At a robot's wrist, a Ø20 pin passes through two ball bearings in the end of the forearm. When its nut is tightened, something between the inner rings must hold them apart; that is this piece.

- Bearings: 20 × 42 × 16, with their facing sides 20 apart.
- Inner rings: contact allowed up to Ø27. Seals and outer rings must not be touched.
- The housing between the bearings is bored to Ø36.
- Clamping force: 30 kN.
- The pin is pushed in from one side, blind, after both bearings are in.
- It turns with the pin, while the housing stands still.
- One for each robot, 100 a year.

The length is given: 20 mm between the rings. What is left to choose is how the sleeve waits for the pin. A plain tube of ring size would drop to the bottom of the Ø36 bore and block the pin. So the body is Ø35.6, and the housing holds it within 0.2 mm of centre. The bore is Ø20.1 with chamfered ends, which lead the pin in.

At that size the end faces would rub on seals and outer rings. Each end is therefore cut back by 0.5 mm outside Ø26, so only a narrow land meets the inner ring.

Less the chamfer, that land has about 180 mm², so 30 kN gives 165 MPa, which C45 bears without hardening. It is turned from bar.

The part in build123d (millimetres):

```python
"""Nose sleeve."""

from math import cos, radians, sin
from types import SimpleNamespace as Sizes
from build123d import *

LEAD = 0.5                              # lead-in chamfer


def polar(r, angle, at=(0, 0)):
    return at[0] + r * cos(radians(angle)), at[1] + r * sin(radians(angle))


def circle_of(pcd, count, start=0):
    return [polar(pcd / 2, start + 360 * k / count) for k in range(count)]


NOSE_W = 52
LARGE = Sizes(bearing=(20, 42, 30), count=1, ring=27, eye=66, gap=3, plate=20, thread=16, washer=(17, 30, 3), tail=26,
              screw=4, screws=circle_of(54, 6, 30), cap=7, neck=(77, 44), shoulder=36)      # SL04 5004, two rows of rollers
SPACER_PLAY, SPACER_STEP = 0.4, 0.5     # a spacer is centred by the bore round it, and touches the inner ring only
NOSE_BEARING = (20, 42, 16)             # 3004, two rows of balls
NOSE_BEARING_Y = NOSE_W / 2 - NOSE_BEARING[2]


def outline(points):
    """A plate's outline through (x, y) or (x, y, corner radius)."""
    with BuildSketch() as sketch:
        with BuildLine():
            Polyline([p[:2] for p in points], close=True)
        make_face()
        for x, y, r in (p for p in points if len(p) == 3):
            fillet(sketch.vertices().sort_by_distance((x, y, 0))[0], r)
    return facing_up(sketch.sketch)


def facing_up(sketch):
    return Sketch([face if face.normal_at().Z > 0 else -face for face in sketch.faces()])


def section(points):
    """Half section of a turned piece through (diameter, z) or (diameter, z, chamfer)."""
    at = [Vector(p[0] / 2, p[1]) for p in points]
    line = []
    for k, p in enumerate(points):
        if len(p) == 3:
            line += [at[k] + (at[j % len(at)] - at[k]).normalized() * p[2] for j in (k - 1, k + 1)]
        else:
            line.append(at[k])
    return Plane.XZ * outline([(p.X, p.Y) for p in line])


def turned(points):
    with BuildPart() as piece:
        revolve(section(points), Axis.Z)
    return piece.part


inside, ring, outside, length = NOSE_BEARING[0] + 0.1, LARGE.ring - 1, LARGE.shoulder - SPACER_PLAY, 2 * NOSE_BEARING_Y

result = turned([(inside, 0, LEAD), (ring, 0), (ring, SPACER_STEP), (outside, SPACER_STEP, 0.3), (outside, length - SPACER_STEP, 0.3),
               (ring, length - SPACER_STEP), (ring, length), (inside, length, LEAD)])
```
